At the front end of a servo rotor, a ring closes off the row of permanent magnets and gives a place to correct imbalance. Its seat on the steel shaft is 31.08 mm across and 6 mm long, between a 33 mm collar and the rotor core; on the way there it passes a 30.08 mm seat. The magnets lie between 27.5 and 32 mm radius and must not creep forward. Around them is a stator bore of 66 mm. The rotor runs at up to 3,000 rpm and about 100 °C, and 6,000 rings are needed a year.

Aluminium is right here because the ring lies close against the magnets' ends, where steel would short their flux. It is turned from 6061-T6 tube.

The bore is 31 mm, 0.08 smaller than the seat. Heated to 180 °C it opens by about 0.12 mm and drops on. Aluminium grows more than steel, yet at 100 °C about 0.05 mm of grip is left, so it needs no key or screw. It clears the 30.08 mm seat on the way by 0.9 mm.

An outside of 60 mm covers the inner part of the magnets' ends and stays 3 mm clear of the stator bore. Twelve 4 mm holes on a 25 mm radius take balancing putty, so weight is added at the angle that needs it and the ring is not cut.

The part in FreeCAD (millimetres):

```python
"""Balance ring."""

import FreeCAD as App
import Part
from FreeCAD import Vector

LEAD_IN = 0.5
RING_D = 60
RING_T = 6
RING_BORE = 31
BALANCE_HOLES, BALANCE_D, BALANCE_R = 12, 4, 25


def plain_ring(inner_d, outer_d, length):
    outer = Part.makeCylinder(outer_d / 2, length)
    bore = Part.makeCylinder(inner_d / 2, length + 2, Vector(0, 0, -1))
    return outer.cut(bore)


inner_d = RING_BORE

ring = plain_ring(inner_d, RING_D, RING_T)
ring = ring.makeChamfer(LEAD_IN, [e for e in ring.Edges if isinstance(e.Curve, Part.Circle)])

hole = Part.makeCylinder(BALANCE_D / 2, RING_T + 2, Vector(BALANCE_R, 0, -1))
holes = [
    hole.rotated(Vector(0, 0, 0), Vector(0, 0, 1), i * 360 / BALANCE_HOLES)
    for i in range(BALANCE_HOLES)
]
ring = ring.cut(holes)

result = ring
Part.show(result)
```
